At each pole of a 16-cell battery pack, one conductor has to join the ends of a row of four 18650 cells, set 18.9 mm apart, and pass their current to a copper bar of 4 x 60 x 1 mm that lies beside the row, its middle 6.4 mm outboard of the cells' line. The cells have nickel-plated steel cans, whose positive ends have an 8 mm cap. The can's shoulder round that cap is the cell's negative pole, and an insulating ring of 18 x 10 mm, 0.3 mm thick and level with the cap, must lie on it before the conductor is welded on, or the cell is shorted. Plastic post roots come within 4.9 mm of the cells' line on the inboard side and a skirt within 9.2 mm on the outboard side. The pack gives up to 45 A, so 11 A a cell, and 2,000 conductors are needed a year.

The copper bar carries the current along the row, so this piece only has to bring it 6.4 mm sideways from each cell. Thin steel is good enough for that. Over a 19 mm width at 0.3 mm thickness the path has about 0.15 mΩ, which makes some 0.02 W at 11 A.

Steel DC01 also welds readily to the cans, and nickel plating keeps it from rusting. It is laser-cut flat.

The strip is 66.3 mm long and 13.6 mm wide. It reaches 4.8 mm inboard of the cells' line, just short of the post roots, and 8.8 mm outboard, which gives the bar a full land. Over each cell a slit of 6 x 1 mm separates the two welding electrodes, so the current goes down through the can and does not run straight across the strip.

The part in build123d (millimetres):

```python
"""End strip."""

from build123d import *

CORNER = 0.5
SUBTRACT = Mode.SUBTRACT
CELL_PITCH = 18.9
STRIP_T = 0.3
STRIP_EDGE, STRIP_SLIT, BUS_BAR = 4.8, (6, 1), (4, 60, 1)  # a copper bar along each end strip carries the pack's current
CELL_POST = 7.9
rows = 1
land = BUS_BAR[0]

with BuildPart() as strip:
    with BuildSketch():
        with Locations((land / 2, 0)):
            RectangleRounded((rows - 1) * CELL_PITCH + 2 * STRIP_EDGE + land, 3 * CELL_PITCH + 2 * STRIP_EDGE, 3)
        with GridLocations(CELL_PITCH, CELL_PITCH, rows, 4):
            SlotOverall(*STRIP_SLIT, mode=SUBTRACT)
        if rows == 2:
            with GridLocations(0, CELL_PITCH, 1, 3):
                Circle(CELL_POST / 2 + CORNER + 0.2, mode=SUBTRACT)
    extrude(amount=STRIP_T)

result = strip.part
```
